A rotating steam joint needs the nut that squeezes its packing. Datum: the outer end face of the hollow shaft. The shaft is threaded M35 × 1.5 for 12.5 mm inwards from there. A shoulder 15.5 mm in stops the nut, and a bush flange 44 mm across lies 17.5 mm in.

A bronze follower, 28.8 mm outside and 21.2 mm bore, stands 4.6 mm out of the shaft when the packing is new. The nut must push it in by another 4 mm as the packing wears. Through the middle runs a stationary pipe, 20.96 mm in diameter, while nut and shaft turn round it together, to and fro. That rubbing mustn't loosen the nut.

Steam at 3 bar adds up to 200 N outwards. The cook's fitter has ordinary spanners. Wet kitchen, 200 a year.

The nut is turned from 304 stainless bar and polished. Stainless on a stainless thread can seize, so it goes on with food-grade paste.

Inside, it is open for 16 mm and threaded for the first 13 mm, and the take-up brings the shaft's end nearly to the bottom. There a groove 3 mm wide and 36 mm across gives the threading tool room to run out. Without it, about the last 3 mm of thread would be incomplete, and the nut would bind over 1 mm short of the 4 mm it must travel. With new packing the nut's open rim is 4.1 mm short of the shaft's shoulder, and that is the take-up. About 11 mm of the shaft's thread is engaged at the start, and 10 mm at the end of the take-up. A 22 mm hole clears the fixed pipe, and the face round it presses on the follower.

Friction from the fixed pipe could work the nut loose, so an M4 set screw with a brass tip locks it without bruising the thread. This sets the outside diameter: at 46 mm the wall is 5.5 mm, which hides a 5 mm screw. It sits 7 mm from the open end, over thread at both ends of the take-up.

A milled hexagon, 27 mm across flats and 6 mm long, stands on the outer end for a common spanner. The outer edge of the body has a 2.5 mm chamfer, so its widest edge isn't sharp.

CAD program (CadQuery, mm):

```python
"""Gland nut. Z runs outwards from its open rim, which lies 11.4 mm inwards of the shaft's end face when the packing is new."""

import math

import cadquery as cq

TRUNNION_D, EDGE = 46, 0.5
GLAND_NUT_L, GLAND_NUT_CHAMFER, GLAND_HEX_AF, GLAND_HEX_L = 20, 2.5, 27, 6
GLAND_D = 35
GLAND_NUT_DEPTH = 16
RUNOUT_D, RUNOUT_W = 36, 3  # groove at the bottom of the bore, for the threading tool
GLAND_NUT_HOLE = 22
SET_D = 4
SET_AT = 7

nut = (
    cq.Workplane("XY")
    .circle(TRUNNION_D / 2)
    .extrude(GLAND_NUT_L)
    .faces(">Z")
    .edges()
    .chamfer(GLAND_NUT_CHAMFER)
    .faces("<Z")
    .edges()
    .chamfer(EDGE)
    .faces(">Z")
    .workplane()
    .polygon(6, GLAND_HEX_AF / math.cos(math.pi / 6))
    .extrude(GLAND_HEX_L)
    .faces(">Z")
    .workplane()
    .hole(GLAND_NUT_HOLE)
    .faces("<Z")
    .workplane()
    .hole(GLAND_D, GLAND_NUT_DEPTH)
)

runout = cq.Workplane("XY").workplane(offset=GLAND_NUT_DEPTH - RUNOUT_W).circle(RUNOUT_D / 2).extrude(RUNOUT_W)
set_hole = cq.Workplane("YZ").center(0, SET_AT).circle(SET_D / 2).extrude(TRUNNION_D)

result = nut.cut(runout).cut(set_hole)
```
